- Job: stiffen the hull of a 3.2 t tracked machine where the track frames are mounted, so that the mounts don't bend floor and sides.
- Floor: 10 mm plate, flat, 836 mm wide between the inner faces of the 12 mm hull sides. Datum: the floor's top face, mid-width.
- Mounts: one outside each hull side, opposite each other. Each flange is 104 high, centred 52 above the datum. Its bolt heads, 24 across flats, lie inside the hull at ±95 fore and aft.
- Load: when the machine's whole weight rests on one opposite pair of mounts, each takes 15.7 kN upwards, 170 mm outside the hull's outer face.
- Room: an engine sump hangs 58 above the floor in the middle. Tanks hang 63 above it and reach out to 380 from mid-width.
- Water on the floor must reach the drains.
- 80 a year.

The two mounts bend the hull in opposite senses, so one bar straight across the floor lets their moments balance. Each is 15.7 kN × 0.17 m = 2.7 kN m.

The rib is laser-cut from 20 mm S355 and welded to floor and sides. It is 50 high, which passes under sump and tanks. Together with a 150 mm strip of floor its section modulus is about 17,700 mm³, so the stress is about 150 MPa.

At each end it rises to 100 mm, nearly the full height of the mount's flange, so the side plate is held where the flange pushes. This knee starts 388 from the middle, outside the tanks, and is only 30 wide. A 15 mm radius eases the corner where bar and knee meet.

The 20 mm thickness stays well clear of the bolt heads at ±95. A half-round notch of 12 mm radius at mid-width lets water pass along the floor.

The model, in CadQuery:

```python
"""Hull rib. Takes the moment of a track frame's mount into the floor."""

import cadquery as cq

HULL_Y = 430
SIDE_T = 12
INSIDE_Y = HULL_Y - SIDE_T
RIB_T, RIB_H, RIB_KNEE = 20, 50, (30, 100)

reach, high = RIB_KNEE
side = [(INSIDE_Y - reach, RIB_H), (INSIDE_Y - reach + 10, high), (INSIDE_Y, high), (INSIDE_Y, 0)]
rib = (
    cq.Workplane("YZ")
    .polyline(side + [(-y, z) for y, z in reversed(side)])
    .close()
    .extrude(RIB_T / 2, both=True)
    .edges("|X")
    .filter(lambda e: abs(e.Center().z - RIB_H) < 1)
    .fillet(15)
)
hole = cq.Workplane("YZ").circle(24 / 2).extrude(RIB_T, both=True)  # lets water pass

result = rib.cut(hole)
```
